Between two round rails, 27.3 mm in diameter with level axes 422 mm apart, a folding chair needs a sling to sit on, 20,000 a year. Each rail is 448 mm long and has a groove 6.6 mm across, centred 9 mm from the rail's axis and facing outwards and up at 45°, with a mouth of 3.4 mm; a 4 mm rod is available to hold an edge in it, and caps close its ends. The static test puts 1,600 N on the sling, which then pulls about 2,400 N along itself, and it stays outdoors, has to dry quickly, and hangs loose whenever the chair is folded.

Rain should run through and the cloth mustn't stretch much, so I use PVC-coated polyester mesh, 0.6 mm thick. The pull is 2,400 N over 447 mm, or 270 N on a 50 mm strip, where a usual grade bears about 1,200.

Each side edge goes over the top of the rail, in at the groove's mouth, round the rod and back under itself. Two layers, 1.2 mm together, pass the 3.4 mm mouth, while rod and pocket at 5.2 mm can't. The pocket closes close to the rod, inside the mouth. The returned edge runs back over the rail and ends 12 mm inside its axis, so the seat lies double where it bears on the rail.

The blank is a plain rectangle, die cut from the roll. It is 446.6 mm from front to back, which leaves room for a 0.3 mm binding tape on each of those edges and some play between the caps.

CAD program (CadQuery, mm):

```python
"""Seat, drawn with y up and z towards the chair's front; the origin is midway between the two rails' axes."""

from math import acos, asin, atan2, cos, degrees, dist, radians, sin
import cadquery as cq

LEG_X, FACE_Y = 258, 210  # from the chair's middle: the legs' centres to each side, and the rear legs' front faces
LEG_D = 18
BAR_CENTRE = 329
BAR_SEAT = 598
SLOPE = acos(LEG_X / BAR_CENTRE)
RAIL_D = 27.3
GROOVE_AT = 9
GROOVE_R = 3.3
LIP_R = 1
GROOVE_TILT = 45  # above the level, with the chair open
END_PLAY = 0.8  # for sawn lengths, welding and coat
CAP_H = 4
CLOTH, PLY_GAP = 0.6, 0.05  # PVC-coated polyester mesh
TAPE = 0.3
PLY = CLOTH + 2 * TAPE
FOLD_R = 1.5 * CLOTH
ROD_D, STITCH_AT, STITCH_ANGLE = 4, 12.3, 4  # the seat's pocket is stitched shut close to its rod
SEAT_LAP = 12  # the returned edge is sewn under the seat
RAIL_L = 2 * (FACE_Y + LEG_D - CAP_H)
RAIL_X = (BAR_SEAT - BAR_CENTRE) * cos(SLOPE)
SEAT_D = RAIL_L - END_PLAY


def straights(guides):
    """The straight runs of a strip led round guides (x, y, r); r is positive where it turns left, 0 at its ends."""
    runs = []
    for (x0, y0, r0), (x1, y1, r1) in zip(guides, guides[1:]):
        way = atan2(y1 - y0, x1 - x0) - asin((r1 - r0) / dist((x0, y0), (x1, y1)))
        runs.append(((x0 + r0 * sin(way), y0 - r0 * cos(way)), (x1 + r1 * sin(way), y1 - r1 * cos(way))))
    return runs


def strip(guides, thickness):
    """The edge outline of such a strip."""
    left = straights([(x, y, r - thickness / 2) for x, y, r in guides])
    right = straights([(x, y, r + thickness / 2) for x, y, r in guides])
    back = [(end, start) for start, end in reversed(right)]
    edge = cq.Workplane("XY").moveTo(*right[0][0])
    for side in (left, back):
        edge = edge.lineTo(*side[0][0]).lineTo(*side[0][1])
        for start, end in side[1:]:
            edge = edge.tangentArcPoint(start, relative=False).lineTo(*end)
    return edge.close()


def both_sides(right):
    return [(-x, y, r) for x, y, r in reversed(right)] + right


def seat_guides():
    """Over the rail, in at the groove's lip, round the rod, and back under itself."""
    under, over = CLOTH / 2, CLOTH / 2 + PLY + PLY_GAP
    reach = RAIL_D / 2 - LIP_R
    lip_angle = degrees(acos((reach**2 + GROOVE_AT**2 - (GROOVE_R + LIP_R) ** 2) / (2 * reach * GROOVE_AT)))

    def on_rail(radius, angle, r):
        return RAIL_X + radius * cos(radians(GROOVE_TILT + angle)), radius * sin(radians(GROOVE_TILT + angle)), r

    return both_sides([
        on_rail(0, 0, -RAIL_D / 2 - over),
        on_rail(reach + PLY_GAP, lip_angle, -LIP_R - over),
        on_rail(STITCH_AT, -STITCH_ANGLE, FOLD_R),
        on_rail(GROOVE_AT, 0, -ROD_D / 2 - under),
        on_rail(reach + PLY_GAP, lip_angle, LIP_R + under),
        on_rail(0, 0, RAIL_D / 2 + under),
        (RAIL_X - SEAT_LAP, RAIL_D / 2 + under, 0)])


seat = strip(seat_guides(), CLOTH).extrude(SEAT_D / 2 - TAPE, both=True)

result = seat
```
